A small one: the bearing ring under the actuator's pinion. Air pressure between the pistons pushes the pinion downward, because its lower seal (41.4 mm) is larger than its upper one (20.2 mm). At 8 bar that makes 0.8 × π/4 × (41.4² − 20.2²) = 820 N.

The force comes down through a circlip and a steel shim ring, 20 × 28 × 1 mm, that turn with the pinion's 20 mm shaft. Your part lies between that ring and the housing's flat top, which is hard-anodised aluminium with a 20.2 mm hole. The gap for it is 1 mm. The flat is 45 mm wide, centred on the shaft. The pinion turns a quarter turn and back, 30 times a day, outdoors, and nobody will grease it. We need 3,000 a year.

Steel turning on anodised aluminium without grease would wear it, so this ring is acetal, which slides dry and doesn't take up much water. It is a flat ring of 1 mm, so it is laser cut from sheet and needs no mould.

The bore is 20.3 mm, loose on the shaft. The outside is 32 mm, 2 mm beyond the steel ring all round, so that the ring's edge never reaches the housing.

The loaded area lies under the steel ring: π/4 × (28² − 20.3²) = 292 mm². So 820 N gives 2.8 MPa, which acetal carries easily. Its drag is small too: at a friction of 0.2 and a 12 mm mean radius it costs the drive 2 Nm.

The model, in CadQuery:

```python
"""Pinion washer."""

import cadquery as cq

HIGH_R = 10

bore = 2 * HIGH_R + 0.3
outside = 32
height = 1

result = cq.Workplane("XY").circle(outside / 2).circle(bore / 2).extrude(height)
```
